Water must not get into the hollow aluminium rod of a tiller ram through its front end, where a plastic adapter is bolted on. The rod is 20 mm outside and bored to 16.4 mm for a depth of 16 mm; an M5 bolt crosses it 6.5 mm from the end and is drawn tight over its thin wall, and the adapter's bore, 20.1 mm across, has its flat floor 1.5 mm beyond the rod's end. The rod pushes with 400 N, or 540 N at stall, and 5,000 rams are built a year.

The plug has three jobs: to seal the end, to back the wall under the bolt, and to pass the push to the adapter. A solid piece of 6061 does all three, turned from bar in the same alloy as the rod, so the two do not corrode each other.

Its body is 16.45 mm across, a press fit in the 16.4 mm bore, and 15 mm long with a tapered nose to start it. The bolt's hole lies well inside that length. Water that creeps in along the bolt meets the press fit on both sides before it can reach the rod's inside.

The hole is 5.5 mm, wider than the bolt, so the plug need not be turned exactly into line.

A flange of 20 mm fills the 1.5 mm gap. Its face, 18.4 mm across inside the bevel, spreads 540 N over 266 mm², which is 2 MPa on the plastic floor.

The part in build123d (millimetres):

```python
"""Rod plug."""

import math
from build123d import *

BEVEL = 0.8
BOSS_Z = -14
NUT_COLLAR_L = 15
ROD_D = 20
ROD_Z, ROD_L = BOSS_Z - NUT_COLLAR_L, 305.5
PLUG_D = 16.45
PLUG_L = 15
PLUG_FLANGE = 1.5
PLUG_HOLE = 5.5
FRONT_BOLT_Z = -328
BASE = (Align.CENTER, Align.CENTER, Align.MIN)
CUT = Mode.SUBTRACT


def facing(origin, way):
    """A place whose Z points along way."""
    return Plane(origin, z_dir=way).location


def peg(radius, start, end, draft=0, mode=Mode.ADD):
    """A round boss or hole along Z, narrowing from start to end by its draft."""
    length = abs(end - start)
    with Locations(facing((0, 0, start), (0, 0, end - start))):
        if draft:
            Cone(radius, radius - length * math.tan(math.radians(draft)), length, align=BASE, mode=mode)
        else:
            Cylinder(radius, length, align=BASE, mode=mode)


def turned(*corners, mode=Mode.ADD):
    """The outline of (diameter, z) corners, revolved about Z."""
    with BuildSketch(Plane.XZ) as section:
        Polygon(*[(d / 2, z) for d, z in corners], align=None)
    revolve(section.sketch, axis=Axis.Z, mode=mode)


with BuildPart() as plug:
    turned((0, PLUG_L), (PLUG_D - 1, PLUG_L), (PLUG_D, PLUG_L - 1), (PLUG_D, 0), (ROD_D, 0), (ROD_D, BEVEL - PLUG_FLANGE), (ROD_D - 2 * BEVEL, -PLUG_FLANGE), (0, -PLUG_FLANGE))
    with Locations(facing((0, 0, FRONT_BOLT_Z - ROD_Z + ROD_L), (0, 1, 0))):
        peg(PLUG_HOLE / 2, -ROD_D, ROD_D, mode=CUT)

result = plug.part
```
